The rear ball bearing of a motor shaft must slide lengthwise as the motor warms, and its aluminium housing would fret. This part is the running surface between them.

- Bearing 6206: 62 mm outside, 16 mm wide, edges chamfered 1 mm. It goes in from the front. Its front face is the datum.
- Housing: aluminium, bore 66 mm ±0.015 from 0 to 17.2 mm, closed by a shoulder with a 62.4 mm hole.
- A brake stands at 0, and the part must not touch it. Inside 66 mm diameter its face is cut back by 1 mm, so that the bearing can slide forward.
- A wave spring, 61.6 mm outside, presses on the bearing from behind, from 16 mm on.
- Load: 2.4 kN radially. The part must stay put up to 130 °C.
- 4,000 a year.

Steel C45 takes the sliding that would wear aluminium. The sleeve is turned and bored from tube in one chucking and parted off, with a 2 mm wall.

Its outside is 66.1 mm ±0.01, so the loosest pair is 0.075 mm tight. At 130 °C the housing has outgrown it by about 0.073 mm, and it still holds. A slight taper on the rear end leads it into the heated housing.

It is 17 mm long, which keeps its front edge 0.2 mm away from the brake. Shrinking closes such a thin ring, so the 62 mm bore gets its H7 size last, in the cold housing. The rear 2 mm are relieved to 62.4 mm, where the boring tool runs out. That leaves the bearing's whole land supported. A lead-in at the mouth guides the bearing.

The part in CadQuery (millimetres):

```python
"""Bearing sleeve.

Its front edge lies at z = 0, which is 0.2 mm behind the bearing's front face; z runs to the rear.
"""

import cadquery as cq

LEAD_IN = 0.5
EDGE_BREAK = 0.3
REAR_BEARING = (30, 62, 16)  # 6206
SLEEVE_OD, SLEEVE_L, SLEEVE_FIT = 66, 17, 0.1  # the rear bearing floats in steel; the loosest sleeve stays tight up to 130 C
WAVE_BORE = 62.4
SLEEVE_SEAT_L = 15  # behind it the boring tool runs out

SLEEVE_R = (SLEEVE_OD + SLEEVE_FIT) / 2
SLEEVE_OUTSIDE = [(SLEEVE_R - EDGE_BREAK, SLEEVE_L), (SLEEVE_R, SLEEVE_L - 2 * LEAD_IN), (SLEEVE_R, 0)]
SLEEVE_RUN_OUT = [(WAVE_BORE / 2, SLEEVE_L), (WAVE_BORE / 2, SLEEVE_SEAT_L)]
SLEEVE_BORE = [(REAR_BEARING[1] / 2, SLEEVE_SEAT_L), (REAR_BEARING[1] / 2, LEAD_IN), (REAR_BEARING[1] / 2 + LEAD_IN, 0)]

sleeve = (
    cq.Workplane("XZ")
    .polyline([*SLEEVE_OUTSIDE, *SLEEVE_BORE[::-1], *SLEEVE_RUN_OUT[::-1]])
    .close()
    .revolve(360, (0, 0), (0, 1))
)

result = sleeve
```
